The front of a chromatography valve has a blind threaded hole at its centre, which needs a removable closure. Depths are from the front surface.
- Counterbore 5.4 mm across and 2 mm deep.
- M4 x 0.7 thread from there to 8.2 mm; the drilled hole ends at 10.3 mm.
- The closure must lie flush, and come out with a common hand tool.
- No pressure and no load beyond its own tightening. Splashes of water, alcohols and acetonitrile, 4 to 60 °C.
- 500 a year.

With no load to carry, the choice rests on solvents and on the thread around it. PEEK resists the splashes and will not gall in a metal thread. At 500 a year it is turned and threaded on the rod, parted off and slotted.

The head is 5.3 mm across and 2 mm high, so it fills the counterbore with 0.05 mm of play a side and lies flush. Behind it a relief 1.1 mm wide and 3.1 mm across lets the threading tool run out, so the head can seat fully.

Four millimetres of thread follow. The plug is 7.1 mm long and ends 1.1 mm before the tapped length does, so it cannot bottom first. The tip is chamfered to start easily. A slot 1 mm wide and 1 mm deep takes a flat screwdriver and leaves half of the head's height beneath it.

The model, in CadQuery:

```python
"""Centre plug."""

import cadquery as cq

PLUG_D = 5.3
SLOT_W, SLOT_DEPTH = 1, 1
PLUG_HEAD = 2
PLUG_THREAD = 4
PLUG_THREAD_L = 4
RELIEF_D = 3.1
RELIEF_W = 1.1
PLUG_L = PLUG_HEAD + RELIEF_W + PLUG_THREAD_L

relief_end = PLUG_HEAD + RELIEF_W
plug = (
    cq.Workplane("XZ")
    .polyline([
        (0, 0), (PLUG_D / 2, 0), (PLUG_D / 2, -PLUG_HEAD),
        (RELIEF_D / 2, -PLUG_HEAD), (RELIEF_D / 2, -relief_end),
        (PLUG_THREAD / 2, -relief_end), (PLUG_THREAD / 2, -PLUG_L), (0, -PLUG_L),
    ])
    .close()
    .revolve(360, (0, 0), (0, 1))
    .faces("<Z").edges().chamfer((PLUG_THREAD - RELIEF_D) / 2)
)
slot = (
    cq.Workplane("XY", origin=(0, 0, -SLOT_DEPTH))
    .box(SLOT_W, 2 * PLUG_D, SLOT_DEPTH, centered=(True, True, False))
)

result = plug.cut(slot)
```
